The claw of a small arm has one finger that stays still. This is its stem, which carries a replaceable tip. Datum: the centre of the mounting bracket's face; x outward, y across, z away from the other finger, in mm.

- Bracket: M2 screws come through it at (y, z) = (±8, -8) and (0, 8) and stand 4 out of its face.
- Tip: its shoulder stands at x 31.5, its back at z 11.5.
- The tip's tongue reaches 17 back from the shoulder. It is 25.3 wide and 7.8 high, starts 1.9 below the back and tapers.
- Two sprung pips on the tongue, 2.1 across, lie 6 behind the shoulder at y ±8.9.
- The tongue has a 9 wide groove along the middle of its gripping side. It must not go in upside down.
- Load: 19 N away from the other finger, at x 54.
- 500 a year, indoors.

The grip bends the root with 19 × 0.054 = 1.03 N m. A hollow stem, 30 × 11.5 mm with walls of about 1.8 mm, carries that at some 2 MPa, so ABS is enough.

It is moulded along its length, which forms the tapering socket for the tongue directly. A key 1.8 mm wide on the socket's floor runs in the tongue's groove and blocks a tip that is upside down. Two 2.2 mm holes in the back catch the pips, and a pin pushed through them frees the tip. They lie across the mould's draw, so they are drilled in a jig afterwards.

At the root the stem spreads into a 3.5 mm foot with a heel, which reaches the two lower screws. Hexagonal ways run from the tip end down to seats 2 mm above the bracket, so the nuts drop in and cannot turn. The upper way grooves the inside of the back, which is left 1.1 mm thick there at the mouth and 1.3 mm where the toe's fillet begins. Pockets in the root face core out the thick heel and toe.

The part in build123d (millimetres):

```python
"""Fixed finger: x = 0 on the bracket's face, z = 0 on the finger's back, 11.5 above the bracket's centre."""

import functools
import math
from build123d import *

PITCH = 8
DRAFT = 0.6
SLOPE = math.tan(math.radians(DRAFT))
M2_HOLE = 2.2
NUT_POCKET = 4.15
SEAT = 2  # plastic under a screw's head or a nut
FIRST_HOLE = 7
FAR_SEAT = FIRST_HOLE + 2 * PITCH
FINGER_HALF, FINGER_T, FINGER_L, FINGER_WALL, FINGER_EDGE = 15, 11.5, 31.5, 1.8, 1.9
FINGER_FOOT_T, FINGER_GUSSET, FINGER_HEEL, FINGER_TOE, FINGER_FILLET, FINGER_STEP = 3.5, 5.5, 25.5, 17, 8, 25
FINGER_BEVEL = 5
TIP_T = 6
FLUTE_Y, PIP_BACK = 8.9, 6
SOCKET_HALF = FINGER_HALF - FINGER_WALL - 0.6
KEY_W = 1.8
KEY_H = 2.5
KEY_END = 26
FINGER_BACK = FAR_SEAT + FINGER_T  # the finger's back, from the claw's hinge, which lies FAR_SEAT below the bracket's centre


def mirrored(points):
    """A closed outline from its half above the X axis."""
    return [*points, *[(x, -y) for x, y in reversed(points)]]


def finger_socket(floor):
    """The room in a finger's stem, which takes the tip's tongue."""
    with BuildPart() as room:
        with BuildSketch(Plane.YZ.offset(FINGER_L)):
            with Locations((0, -FINGER_T / 2)):
                Rectangle(2 * SOCKET_HALF, FINGER_T - 2 * FINGER_WALL)
        extrude(amount=floor - FINGER_L, taper=DRAFT)
        with BuildSketch(Plane.YZ.offset(floor)):  # this key runs in the tip's middle flute, and stops a tip that is upside down
            with Locations((0, FINGER_WALL - FINGER_T)):
                Rectangle(KEY_W, 2 * KEY_H)
        extrude(amount=KEY_END - floor, taper=DRAFT, mode=Mode.SUBTRACT)
    return room.part


def finger_cores(toe):
    """Pockets in the root face that core out the heel's gusset, and the toe's fillet."""
    with BuildPart() as cores:
        with BuildSketch(Plane.YZ):
            with GridLocations(FINGER_HALF - 0.7, 0, 2, 1):
                Rectangle(FINGER_HALF - 2.5, 2 * FINGER_HEEL)
        extrude(amount=PITCH, taper=1)
        with BuildSketch(Plane.XZ):
            for z, up, deep in [(0.1 - FINGER_T, -1, 5.2), (0.2, 1, 4.2)][:1 + toe]:
                Polygon(*[(0, z), (deep, z + 0.1 * up), (deep, z + 1.1 * up), (SEAT, z + 4.3 * up), (0, z + 4.4 * up)][::up], align=None)
        extrude(amount=FINGER_HALF, both=True, mode=Mode.INTERSECT)
    return cores.part


def finger_stem(back_edge, edge_from):
    """The stem with its heel; back_edge closes the side view round the root."""
    lean, mouth = FINGER_L * SLOPE, FINGER_L - FINGER_BEVEL
    side = [(0, -FINGER_HEEL), (FINGER_FOOT_T, -FINGER_HEEL + 0.2), (FINGER_FOOT_T, -FINGER_T - FINGER_GUSSET), (FINGER_FOOT_T + FINGER_GUSSET, -FINGER_T - lean),
            (mouth, -FINGER_T), (FINGER_L, -TIP_T), (FINGER_L, 0), *back_edge]
    with BuildPart() as stem:
        with BuildSketch(Plane.XZ) as side_view:
            Polygon(*side, align=None)
            if knee := [v for v in side_view.vertices() if abs(v.X - FINGER_FOOT_T) + abs(v.Y) < 0.01]:
                fillet(knee, FINGER_FILLET)
        extrude(amount=2 * FINGER_HALF, both=True)
        with BuildSketch():
            Polygon(*mirrored([(FINGER_L, FINGER_HALF), (0, FINGER_HALF + lean)]), align=None)
        extrude(amount=2 * FINGER_HEEL, both=True, mode=Mode.INTERSECT)
        with BuildSketch(Plane.YZ.offset(edge_from)):
            with GridLocations(2 * FINGER_HALF, 0, 2, 1):
                RegularPolygon(FINGER_EDGE, 4)
        extrude(amount=FINGER_L, mode=Mode.SUBTRACT)
        add([finger_socket(FINGER_FOOT_T), finger_cores(bool(knee))], mode=Mode.SUBTRACT)
    return stem.part


@functools.cache
def fixed_finger_blank():
    return finger_stem([(FINGER_FOOT_T, 0), (FINGER_FOOT_T, FINGER_TOE - 0.2), (0, FINGER_TOE)], FINGER_STEP)


FINGER_BOLTS = [(y, FAR_SEAT + z - FINGER_BACK) for y, z in ((PITCH, -PITCH), (-PITCH, -PITCH), (0, PITCH))]
PIPS = [(FINGER_L - PIP_BACK, y) for y in (FLUTE_Y, -FLUTE_Y)]

with BuildPart() as finger:
    add(fixed_finger_blank())
    with Locations(*PIPS):
        Hole(M2_HOLE / 2, FINGER_WALL + 1)
    with BuildSketch(Plane.YZ.offset(FINGER_L)):  # ways down to the nuts' seats
        with Locations(*FINGER_BOLTS):
            RegularPolygon(NUT_POCKET / 2 + 0.3, 6, major_radius=False)
    extrude(amount=SEAT - FINGER_L, taper=DRAFT, mode=Mode.SUBTRACT)
    with Locations(Plane.YZ.offset(SEAT)):
        with Locations(*FINGER_BOLTS):
            Hole(M2_HOLE / 2, SEAT)

result = finger.part
```
